Design the ring that clamps a pair of angular contact bearings in their housing and also carries the rubber-like stop for a ball nut. Measure forward from the front bearing's front face.

The housing has a 48 mm recess whose floor is 0.8 behind that face, with six M3 threads, 9 deep, on a 39 mm circle. The outer rings are 32 mm outside and 26 inside; the inner rings and a 16 mm screw turn and must not be touched. Each bearing can be 0.25 narrow. Grease arrives at the recess floor from a 3 mm hole, 20 mm off the axis and midway between two threads, and has to reach the balls.

The polyurethane buffer is 28 outside, 18 inside and 15 long. Its front face belongs at 19, and it must stay put without glue. In a crash, screw heads on a 38 mm circle come back to 7.5.

Bearing thrust on the ring is 5 kN forward. A crash presses the buffer back with about 14 kN. Yearly need: 500.

It is a round part with one important face, so I turn it from 6061 bar, then drill the screw holes and mill the grease notch.

The outside is 47.8 for an easy fit in the recess. The rear face presses on the outer rings only: a relief 26 across and 1 deep clears the inner ring, and a 17 mm bore clears the screw. Even with both bearings narrow, 0.3 mm of the 0.8 gap remains, so the ring never lands on the housing.

Six M3 screws share 5 kN at 833 N each, 166 MPa. Their heads are sunk 3.4 deep, below the front face. That face is at 7, just short of where the nut's screw heads can come.

The buffer's seat is 3 deep with its floor at 4. A lip at the mouth, 1 long and 27 across, bites into the 28 mm buffer and holds it. A 3 mm wide notch, 1 deep, carries grease over the outer ring.

The part in FreeCAD (millimetres):

```python
"""Bearing gland."""

import math
import FreeCAD as App
import Part
from FreeCAD import Vector

CLEARANCE = {3: 3.4, 4: 4.5, 5: 5.5, 6: 6.6}
COUNTERBORE = {3: (6.5, 3.4), 5: (9.5, 5.4), 6: (11, 6.5)}
EDGE = 0.3
LEAD_IN = 0.5
GREASE_WAY_D, GREASE_WAY_X = 3, 20  # width of the housing's grease hole and of the notch that leads from it to the bearings; the hole's distance off the axis
SEAL_D = 26
GLAND_SCREW = 3
GLAND_SCREW_COUNT = 6
GLAND_PCD = 39
GLAND_D, GLAND_PLAY, GLAND_L, GLAND_BORE, GLAND_RELIEF = 48, 0.2, 7, 17, 1
REAR_BUFFER_D = 28
BUFFER_SEAT, BUFFER_LIP, BUFFER_BITE = 3, 1, 1  # depth of the buffer's seat; length of the lip that bites into the buffer, and how much smaller across the lip is than the buffer


def outline(outside, inside):
    """Corners (diameter, z) of a turned piece's half section, from its outside and its bore, both with z rising. A third number chamfers that corner."""
    ring = [*outside, *inside[::-1]]
    corners = []
    for before, here, after in zip(ring[-1:] + ring, ring, ring[1:] + ring[:1]):
        if len(here) == 2:
            corners.append(here)
            continue
        for other in (before, after):
            run = math.hypot((other[0] - here[0]) / 2, other[1] - here[1])
            corners.append((here[0] + (other[0] - here[0]) * here[2] / run, here[1] + (other[1] - here[1]) * here[2] / run))
    return corners


def half_section(outside, inside):
    points = [Vector(d / 2, 0, z) for d, z in outline(outside, inside)]
    return Part.Face(Part.makePolygon(points + points[:1]))


GLAND_SCREWS = [(GLAND_PCD / 2 * math.cos(angle), GLAND_PCD / 2 * math.sin(angle))
                for angle in [math.pi * (2 * i + 1) / GLAND_SCREW_COUNT for i in range(GLAND_SCREW_COUNT)]]
GLAND = ([(GLAND_D - GLAND_PLAY, 0, LEAD_IN), (GLAND_D - GLAND_PLAY, GLAND_L, EDGE)],
         [(SEAL_D, 0), (SEAL_D, GLAND_RELIEF), (GLAND_BORE, GLAND_RELIEF), (GLAND_BORE, GLAND_L - BUFFER_SEAT), (REAR_BUFFER_D, GLAND_L - BUFFER_SEAT),
          (REAR_BUFFER_D, GLAND_L - BUFFER_LIP), (REAR_BUFFER_D - BUFFER_BITE, GLAND_L - BUFFER_LIP), (REAR_BUFFER_D - BUFFER_BITE, GLAND_L, LEAD_IN)])

gland = half_section(*GLAND).revolve(Vector(0, 0, 0), Vector(0, 0, 1), 360)

head_d, head_depth = COUNTERBORE[GLAND_SCREW]
for x, y in GLAND_SCREWS:
    gland = gland.cut(Part.makeCylinder(CLEARANCE[GLAND_SCREW] / 2, GLAND_L + 2, Vector(x, y, -1)))
    gland = gland.cut(Part.makeCylinder(head_d / 2, head_depth + 1, Vector(x, y, GLAND_L - head_depth)))

# the grease's way over the outer ring
r = GREASE_WAY_D / 2
sides = Part.makePolygon([Vector(GREASE_WAY_X, r, 0), Vector(0, r, 0), Vector(0, -r, 0), Vector(GREASE_WAY_X, -r, 0)])
end = Part.Arc(Vector(GREASE_WAY_X, -r, 0), Vector(GREASE_WAY_X + r, 0, 0), Vector(GREASE_WAY_X, r, 0)).toShape()
grease_way = Part.Face(Part.Wire(sides.Edges + [end])).extrude(Vector(0, 0, GLAND_RELIEF))
gland = gland.cut(grease_way).removeSplitter()

result = gland
Part.show(result)
```
